This part is the bone of a robot's upper arm, from shoulder to elbow; with two arms on each of 11 robots, 22 are needed a year. From the elbow's axis, the shoulder's axis lies 243 mm up and 10 mm to one side; there a 40 mm hub face takes one M8 bolt in the middle and four M4 screws on a 31 mm circle. An M6 bolt is the elbow's pivot, and a 6 mm dowel, 20 mm from it and 80° below the horizontal on the shoulder's side, stands out on both faces and ends the elbow's travel; a visitor may pull the hand, 261 mm below the elbow, with 200 N square to the part's flat side.

The sideways pull decides the thickness, because it bends the part the weak way. Across the lower two M4 holes the moment is 200 × 0.493 = 99 N m. The section there is about 41 − 9 = 32 mm wide, so 10 mm of thickness gives 185 MPa, which 6061-T6 bears without yielding. At 8 mm it would be 290.

The moment falls toward the elbow, so the outline tapers from 42 wide at the shoulder to 24 near the elbow, where it still sees about 160 MPa. It ends 26 below the pivot, just past the dowel.

All of it lies in one plate, so a laser cuts the outline and the small holes are drilled. The dowel's hole is reamed to 6.03, a sliding fit for retaining compound, with a lead-in on one face. The pivot's hole is 6.2.

The part in OpenSCAD (millimetres):

```openscad
// Arm spine. From the elbow axis up to the shoulder.

$fn = 96;
eps = 0.01;

// clearance holes, ISO 273 medium
CLEAR_4 = 4.5;
CLEAR_8 = 9;
LEAD_IN = 0.5;

function polar(r, angle) = [r * cos(angle), r * sin(angle)];

function circle_of(d, count, first = 0) =
    [for (k = [0 : count - 1]) polar(d / 2, first + 360 * k / count)];

SPINE_SCREWS = circle_of(31, 4, 45);
SPINE_T = 10;
UPPER_ARM = 243;
ELBOW_AHEAD = 10;
ELBOW_PIN_SEAT = 6.03;
ELBOW_PIN_R = 20;
ELBOW_PIN_ANGLE = -80;
ELBOW_BORE = 6.2;

module holes(d, spots = [[0, 0]]) {
    for (spot = spots)
        translate(spot) circle(d = d);
}

// A chamfer at the mouth of a hole; z points out of it.
module lead_in(d) {
    translate([0, 0, -LEAD_IN])
        cylinder(r1 = d / 2, r2 = d / 2 + LEAD_IN + eps, h = LEAD_IN + eps);
}

ELBOW_PIN = polar(ELBOW_PIN_R, ELBOW_PIN_ANGLE);
SPINE_TIP = [[13, 60], [13, -8], [10, -26], [-3, -26], [-11, -8], [-11, 60]];  // about the elbow axis

shoulder = [ELBOW_AHEAD, UPPER_ARM];

difference() {
    linear_extrude(SPINE_T)
        difference() {
            union() {
                polygon(concat(SPINE_TIP, [
                    [ELBOW_AHEAD - 21, UPPER_ARM],
                    [ELBOW_AHEAD + 21, UPPER_ARM]
                ]));
                translate(shoulder) circle(21);
            }
            translate(shoulder) {
                holes(CLEAR_8);
                holes(CLEAR_4, SPINE_SCREWS);
            }
            holes(ELBOW_BORE);
            holes(ELBOW_PIN_SEAT, [ELBOW_PIN]);
        }
    translate([ELBOW_PIN[0], ELBOW_PIN[1], SPINE_T]) lead_in(ELBOW_PIN_SEAT);
}
```
